- Holds one end of a 23 kg battery in a mobile cleaning robot, against sliding out sideways and against lifting. There is one at each end.
- Datum: the outer face of the chassis rim, upright and flat, with two M6 threads 36 mm apart on a level line.
- The battery's end stands 1 mm inside that face. Its top is 188 mm above the threads, and its edges are rounded by 6 mm.
- Battery cases differ by a millimetre or two in height, and must still be held down without play.
- The rim's top edge is 25 mm above the threads; above that the clamp stands free.
- Knocks: 0.5 g sideways, or 113 N, at worst at the battery's top.
- Service staff take it off with one hex key.
- Damp air, some splashes. 400 a year.

A strap that runs up the battery's end and folds over its top does both jobs in one piece. It is laser cut from 4 mm stainless steel, 60 mm wide, and bent once. Tumbling takes the edges off, since hands and cables come near; the steel needs no coating that a battery could scrape away.

The worst knock pushes it away from the rim, so it bends most at the screws, where the two slots leave 46.8 mm of its width: 113 × 188 / (46.8 × 4² / 6) = 170 MPa, a sixth under the yield of 205. At 3 mm it would be 303, far past it.

The bend's inner radius of 4 mm stays clear of the battery's rounded edge, and the lip reaches 19 mm over the top. The two screw holes are upright slots with 5 mm of play. The clamp is pushed down until its lip lies on the case, and then tightened, which takes up the difference between batteries.

CAD program (FreeCAD, mm):

```python
"""Battery clamp. Stops one end of the battery; the slots let its lip be set down on the top.
The rim's outer face lies at x = 198 and faces +x; the threads are at y = -18 and 18, z = 180, and z points up."""

import math

import FreeCAD as App
import Part
from FreeCAD import Vector

SHEET, BEND_R = 3, 4
PAN_X = 198
PAN_RIM = 205
BATTERY = (394, 206, 160)
BATTERY_TOP = PAN_RIM + SHEET + BATTERY[2]
CLAMP_W = 60
CLAMP_T = 4
CLAMP_LIP = 20
SIDES = (-1, 1)
X, Y, Z = Vector(1, 0, 0), Vector(0, 1, 0), Vector(0, 0, 1)
CLEAR = {3: 3.4, 4: 4.5, 5: 5.5, 6: 6.6, 8: 9}


def line(a, b):
    return Part.LineSegment(a, b).toShape()


def arc(a, b, c):
    return Part.Arc(a, b, c).toShape()


def strip(bottom, end, y):
    """The section of the bent strip, from its bottom up and over to the end of its lip."""
    centre = Vector(PAN_X - BEND_R, y, BATTERY_TOP - BEND_R)
    diagonal = (X + Z) * math.sqrt(0.5)
    r_in, r_out = BEND_R, BEND_R + CLAMP_T
    inner = [Vector(PAN_X, y, bottom), centre + X * r_in, centre + diagonal * r_in,
             centre + Z * r_in, Vector(end, y, BATTERY_TOP)]
    outer = [Vector(PAN_X + CLAMP_T, y, bottom), centre + X * r_out, centre + diagonal * r_out,
             centre + Z * r_out, Vector(end, y, BATTERY_TOP + CLAMP_T)]
    return Part.Face(Part.Wire([
        line(outer[0], outer[1]),
        arc(outer[1], outer[2], outer[3]),
        line(outer[3], outer[4]),
        line(outer[4], inner[4]),
        line(inner[4], inner[3]),
        arc(inner[3], inner[2], inner[1]),
        line(inner[1], inner[0]),
        line(inner[0], outer[0]),
    ]))


def slot(at, length, width):
    """An upright slot that faces +x, from the distance between its centres and its width."""
    r = width / 2
    top, bottom = at + Z * (length / 2), at - Z * (length / 2)
    return Part.Face(Part.Wire([
        line(bottom + Y * r, top + Y * r),
        arc(top + Y * r, top + Z * r, top - Y * r),
        line(top - Y * r, bottom - Y * r),
        arc(bottom - Y * r, bottom - Z * r, bottom + Y * r),
    ]))


CLAMP_HOLES = [Vector(PAN_X, s * 18, 180) for s in SIDES]

part = strip(CLAMP_HOLES[0].z - 16, PAN_X - CLAMP_LIP, -CLAMP_W / 2).extrude(Y * CLAMP_W)
for at in CLAMP_HOLES:
    part = part.cut(slot(at, 5, CLEAR[6]).extrude(X * CLAMP_T))

result = part
Part.show(result)
```
